Between a motor's eccentric and a rubber diaphragm, this part turns rotation into a stroke of 0.8 mm at 9,000 rpm. Heights are from the diaphragm's upper face. The greased brass eccentric is 2.96 mm in diameter and 3.4 mm long, and its centre lies at 6.3 mm. The diaphragm is 0.5 mm thick there with a 3.4 mm hole; from below, an oval plate 11 mm along the shaft and 7 mm across clamps it, drawn up by a 1.6 mm screw that reaches 3.6 mm above the datum. The rubber must be squeezed by about a quarter, no more. Air pressure loads the part with 2.2 N. The crank room is 12 mm wide, and a wall stands 1.9 mm from the centre along the shaft; its lower edge is 1.5 mm above the datum at the top of the stroke, and higher at any other point. The pump is built 10,000 times a year.

At 150 turns a second the eye slides at 1.4 m/s under about 0.2 MPa (2.2 N on 3 x 3.3 mm). Acetal on greased brass suits that, and its low mass keeps the shake down.

The rod is moulded, but its eye is reamed to 3.0 mm, since a moulded hole would not reliably hold the 0.04 mm of play. The eye has a 1.2 mm wall. The shank is 3.4 mm wide along the shaft, which clears the wall beside it.

The foot matches the plate, 11 x 7 mm, and is 0.9 mm thick. From its underside a boss 3.4 mm across stands 0.38 mm into the diaphragm's hole. The plate lands on it, so the 0.5 mm rubber is squeezed by 24 % however tight the screw is. The 1.3 mm screw hole ends at 3.95 mm, 0.85 mm short of the eye.

The model, in FreeCAD:

```python
"""Rod. z = 0 is the face on the diaphragm; its eye is reamed"""

from math import radians, tan

import FreeCAD as App
import Part
from FreeCAD import Vector

RIB_DRAFT = 0.6
SKIN = 1.2
PISTON = (11, 7)
PISTON_T = 0.9
SHAFT_Z = 6.3
ROD_T = 3.2
ROD_BOSS = 3.4
EYE_D = 3
DIAPHRAGM_T = 0.5
SQUEEZE = 0.12
DIAPHRAGM_GAP = DIAPHRAGM_T - SQUEEZE


def block(length, width, z0, z1, taper=RIB_DRAFT):
    """A rib or wall that narrows from z0 to z1."""
    x = -length / 2
    y0 = width / 2
    y1 = y0 - abs(z1 - z0) * tan(radians(taper))
    profile = Part.makePolygon([
        Vector(x, -y0, z0),
        Vector(x, y0, z0),
        Vector(x, y1, z1),
        Vector(x, -y1, z1),
        Vector(x, -y0, z0),
    ])
    return Part.Face(profile).extrude(Vector(length, 0, 0))


def post(d, z0, z1):
    """A boss or core pin of diameter d at z1, with draft toward z0."""
    h = abs(z1 - z0)
    return Part.makeCone(d / 2 + h * tan(radians(RIB_DRAFT)), d / 2, h,
                         Vector(0, 0, z0), Vector(0, 0, z1 - z0))


def oval(size, z):
    length, width = size
    r = width / 2
    y = length / 2 - r
    a, b = Vector(r, -y, z), Vector(r, y, z)
    c, d = Vector(-r, y, z), Vector(-r, -y, z)
    return Part.Face(Part.Wire([
        Part.LineSegment(a, b).toShape(),
        Part.Arc(b, Vector(0, y + r, z), c).toShape(),
        Part.LineSegment(c, d).toShape(),
        Part.Arc(d, Vector(0, -y - r, z), a).toShape(),
    ]))


reamed = True

eye = EYE_D + 2 * SKIN

a = Vector(-eye / 2 - 0.1, -ROD_T, 0)
b = Vector(eye / 2 + 0.1, -ROD_T, 0)
c = Vector(eye / 2, -ROD_T, SHAFT_Z)
d = Vector(-eye / 2, -ROD_T, SHAFT_Z)
profile = Part.Wire([
    Part.LineSegment(a, b).toShape(),
    Part.LineSegment(b, c).toShape(),
    Part.Arc(c, Vector(0, -ROD_T, SHAFT_Z + eye / 2), d).toShape(),
    Part.LineSegment(d, a).toShape(),
])
rod = Part.Face(profile).extrude(Vector(0, 2 * ROD_T, 0))
rod = rod.common(block(2 * eye, ROD_T + 0.2, 0, SHAFT_Z + eye))
rod = rod.fuse(oval(PISTON, 0).extrude(Vector(0, 0, PISTON_T))).removeSplitter()
if reamed:
    rod = rod.cut(Part.makeCylinder(EYE_D / 2, 2 * ROD_T, Vector(0, -ROD_T, SHAFT_Z), Vector(0, 1, 0)))
rod = rod.fuse(post(ROD_BOSS, 0, -DIAPHRAGM_GAP)).removeSplitter()  # sets the diaphragm's squeeze
rod = rod.cut(Part.makeCylinder(0.65, 7.9, Vector(0, 0, -7.9 / 2)))

result = rod
Part.show(result)
```
